- Carries the circulation pump of a laboratory water bath inside the front wall of its sheet-steel case.
- Datum: the wall's inner face and the top of the bottom panel.
- The pump stands on a rubber pad, 58 x 36 mm. The pad's underside is 6 mm above the panel and its centre 29.7 mm from the wall.
- Two 3.5 mm screws come up from below, 24 mm either side of the pad's centre. Their heads are 2.9 mm high.
- The back of the motor is 7.7 mm from the wall.
- The bracket joins the wall before the case is coated. No screw head may show on the front.
- Load: a pump of 150 g, its weight about 40 mm from the wall.
- Damp air; drips if a hose leaks.
- 3,000 a year.

The pump needs a shelf and the shelf needs a face on the wall, so one fold is enough. I cut the bracket from 1.5 mm steel DC01, fold it and spot weld it to the wall, which leaves the front clean. It is coated together with the case.

The shelf reaches 49 mm from the wall and is 62 mm long, so the whole pad is supported with 1.3 mm to spare at the front edge and 2 mm at each end. The upright rises 36 mm above the shelf, which gives room for welds, and fits in the gap behind the motor.

Strength is no issue: 1.5 N x 40 mm on a section 62 mm wide gives under 3 MPa. Height is the tight size. Below the 1.5 mm shelf and the screw heads, 1.6 mm remains to the bottom panel. The two holes are 4.5 mm, to clear the screws.

CAD program (build123d, mm):

```python
"""Pump bracket.

The origin is on the wall's inner face, level with the shelf's top, 6 mm above the bottom panel.
Z points up; the shelf runs from the wall toward -X.
"""

from build123d import *

T = 0.8
CLEAR = 4.5
CASE_W = 317
PUMP_Y = -100
PAD_L = 58
PAD_Y = -28
PUMP_SCREWS = [(i * 24, 0) for i in (-1, 1)]
SHELF_T = 1.5
SHELF_L = 49
SHELF_H = 36


def skin(points, radii, thickness):
    """A sheet's section in the XZ plane; the metal lies to the right of the line."""
    with BuildSketch(Plane.XZ) as section:
        with BuildLine():
            FilletPolyline(points, radius=radii)
            offset(amount=thickness, side=Side.RIGHT)
        make_face()
    return section.sketch


with BuildPart() as bracket:
    extrude(skin([(0, SHELF_H), (0, -SHELF_T), (-SHELF_L, -SHELF_T)], 2 * SHELF_T, SHELF_T), PAD_L / 2 + 2, both=True)
    with Locations([(T - CASE_W / 2 - PUMP_Y - PAD_Y, x) for x, _ in PUMP_SCREWS]):
        Hole(CLEAR / 2)

result = bracket.part
```
